- One sheet of the stator stack in a six-pole motor; the stack is 210 mm long. Datum: the shaft's axis.
- Field: 0.315 T in the gap, turning at up to 2,000 rpm, with overload currents for a second.
- Rotor: 76.6 mm across, with 0.7 mm of running gap.
- Housing bore: 125 mm, in aluminium. The stack has 0.1 mm of play when cold; it slides in at 150 °C, where the play is 0.29 mm, and is bonded with epoxy.
- A set screw with a 4 mm dog reaches in to radius 59.7 and must guide the stack as it slides.
- Winding: 36 slots, each with 44 wires of 0.95 mm inside 0.3 mm film.
- The sheets are joined by six weld seams that must not stand proud.
- Enough sheets for 1,500 motors a year.

Six poles at 2,000 rpm mean 100 Hz, for which 0.5 mm electrical steel keeps the losses low. That makes 420 sheets a motor and 630,000 a year, so they are stamped: notches, slots, bore, then blank.

The outside is 124.9 mm and the bore 78 mm. Teeth are parallel, 3 mm wide. At a slot pitch of 6.8 mm they carry 0.315 × 6.8 / 3 = 0.71 T from the magnets, which leaves room for most of the overload current's field: at the peak of 125 A the teeth begin to saturate, and take 6% of the torque. The yoke behind the slots is 6.9 mm and carries at most 0.94 T from them, but 1.43 T beside the screw's notch, where 4.5 mm are left.

Each slot is pear-shaped, about 80 mm² for 31 mm² of copper, with a round floor that suits folded film. Its mouth is 2.2 mm, wide enough for the wires to pass.

Six round notches of 1.5 mm radius sink the weld seams. One more notch, 4.3 mm wide, lines up into a keyway for the screw's dog. All of them lie over teeth, where the yoke is deepest.

The keyway's floor is at radius 59.4 mm, 0.3 mm deeper than the dog reaches. A floor at 59.7 mm would touch the dog, and the heat of joining would part the two by only about 0.1 mm, too little for 420 sheets to slide past. The deeper floor makes that 0.4 mm when hot, and 2.6 mm of the dog still stand in the keyway. It costs the yoke 0.3 mm beside this one notch, where the field rises from 1.34 to 1.43 T, still short of the steel's saturation.

CAD program (CadQuery, mm):

```python
"""Stator lamination."""

import math
import cadquery as cq

MAIN_SPIGOT = 125
SHEET = 0.5
STATOR_D, STATOR_BORE, STATOR_PLAY = MAIN_SPIGOT, 78, 0.1
SLOTS, TOOTH_W, SLOT_MOUTH, SLOT_NECK, SLOT_SHOULDER, SLOT_ROUND = 36, 3, 2.2, 40, 40.8, 52.5
SEAMS, SEAM_R = 6, 1.5  # notches for the weld seams along the stack
NOTCH_ANGLE, NOTCH_W, NOTCH_FLOOR = 35, 4.3, 59.4  # one more notch, over a tooth, makes a keyway along the whole stack, 0.3 deeper than the screw's dog reaches


def flank(x, slots, tooth):
    """Half the width of a slot between parallel teeth, at x along it."""
    return (x * math.sin(math.pi / slots) - tooth / 2) / math.cos(math.pi / slots)


def inscribed(x, slots, tooth):
    """The radius of the circle at x that touches both flanks."""
    return x * math.sin(math.pi / slots) - tooth / 2


def slot(bore, slots, tooth, mouth, neck, shoulder, centre):
    """A pear-shaped slot along +x, with its mouth through the bore."""
    r, half = inscribed(centre, slots, tooth), math.pi / slots
    side = [(bore / 2 - 1, mouth / 2), (neck, mouth / 2), (shoulder, flank(shoulder, slots, tooth)), (centre - r * math.sin(half), r * math.cos(half))]
    return (
        cq.Workplane("XY")
        .polyline(side[::-1] + [(x, -y) for x, y in side])
        .threePointArc((centre + r, 0), side[-1])
        .close()
        .extrude(SHEET)
    )


MAIN_SLOT = (STATOR_BORE, SLOTS, TOOTH_W, SLOT_MOUTH, SLOT_NECK, SLOT_SHOULDER, SLOT_ROUND)


def key_notch():
    """The notch for the set screw."""
    return (
        cq.Workplane("XY")
        .box(STATOR_D / 2 + 1 - NOTCH_FLOOR, NOTCH_W, SHEET, centered=(False, True, False))
        .edges("|Z and <X")
        .fillet(0.3)
        .translate((NOTCH_FLOOR, 0, 0))
        .rotate((0, 0, 0), (0, 0, 1), NOTCH_ANGLE)
    )


main_slot = slot(*MAIN_SLOT).val()

lamination = (
    cq.Workplane("XY")
    .circle((STATOR_D - STATOR_PLAY) / 2)
    .circle(STATOR_BORE / 2)
    .extrude(SHEET)
    .polarArray(0, 0, 360, SLOTS)
    .eachpoint(lambda loc: main_slot.moved(loc), combine="cut")
    .polarArray(STATOR_D / 2, 180 / SLOTS, 360, SEAMS)
    .circle(SEAM_R)
    .cutThruAll()
    .cut(key_notch())
)

result = lamination
```
